- A spring between two suspension arms of a 600 kg cargo robot. It is fixed under the rear arm and rests on a roller of the front arm, so the wheels follow a twisted floor.
- Datum: the first of two M6 screws in the rear arm's lower edge. The second is 12 mm behind it. The arm is 12 mm thick, and its seat ends 13 mm ahead of the datum.
- The roller, 16 mm in diameter and 11 wide, touches 163 mm ahead of the datum, on a line 12 mm inboard of the screws.
- The frame's wall stands 10 mm inboard of the roller's middle.
- The front arm's side stands 6 mm outboard of the roller's middle, and the arm reaches 9 mm behind it.
- Force at the roller: 600 N on ramps, 1,000 N when one rear castor carries the whole rear.
- Wanted rate: about 80 N/mm. The rear arm turns freely and sets its own height.
- Dusty, sometimes wet. 2,000 a year.

The spring works over the 150 mm from the seat's edge to the roller. A flat leaf fits that length and needs no forming: it is laser-cut from soft spring steel, 6 mm thick, then hardened and tempered, because a laser leaves brittle edges on hardened stock.

At the seat it is 30 mm wide, so the section is 30 × 6² / 6 = 180 mm³. Stress is 600 × 150 / 180 = 500 MPa on ramps and 833 MPa in the rare worst case, which suits hardened spring steel but not mild plate.

Toward the roller it narrows to 10 mm. The bending falls off there too, so the taper spreads the stress and brings the rate down to about 78 N/mm; a parallel leaf would give about 99. One long edge is straight and stays 5 mm off the wall, and the taper is all on the other side, which brings the tip over the roller.

Two 6.6 mm holes take the screws. They are only 12 mm apart, so their play lets the leaf swing about 8 mm to either side at the roller, into the wall or the front arm. So the fitter lays a 1 mm feeler against the front arm's side and holds the tip against it while both screws are tightened. That leaves the tip over the roller's middle and 5 mm off the wall. The edges are tumbled round, because cracks start at sharp ones, and the leaf is blackened and oiled.

CAD program (build123d, mm):

```python
"""Rocker leaf."""

from functools import cache
from build123d import *

CLEAR = {3: 3.4, 4: 4.5, 5: 5.5, 6: 6.6, 8: 9, 10: 11}
ARM_X = 156
ARM_T = 12
LEAF_X = 145
LEAF_W = (10, 30)
LEAF_Y = (55, 90, 218, 253)
LEAF_T = 6
LEAF_SCREW_YS = (235, 247)


def outline(points, plane=Plane.XY):
    """A closed sketch; a point's third number rounds that corner."""
    with BuildSketch(plane) as sketch:
        Polygon(*[p[:2] for p in points], align=None)
        for x, y, r in (p for p in points if len(p) > 2):
            fillet(sketch.vertices().sort_by_distance((x, y, 0))[0], r)
    return sketch.sketch


def drill(plane, points, d, depth):
    with Locations(plane), Locations(*points):
        Hole(d / 2, depth)


@cache
def make_rocker_leaf():
    """A tapered leaf spring, flat when free. The datum screw is at x 162, y 235; the roller lies toward -y and the wall toward -x."""
    (narrow, wide), (tip, taper, root, end), x = LEAF_W, LEAF_Y, LEAF_X
    with BuildPart() as leaf:
        extrude(outline([(x, tip, 3), (x + narrow, tip, 3), (x + narrow, taper, 40), (x + wide, root, 40), (x + wide, end, 3), (x, end, 3)]), LEAF_T / 2, both=True)
        # The holes' play lets the tip swing: it is held 1 mm off the front arm while the screws are tightened
        drill(Plane.XY, [(ARM_X + ARM_T / 2, y) for y in LEAF_SCREW_YS], CLEAR[6], LEAF_T)
    return leaf.part


result = make_rocker_leaf()
```
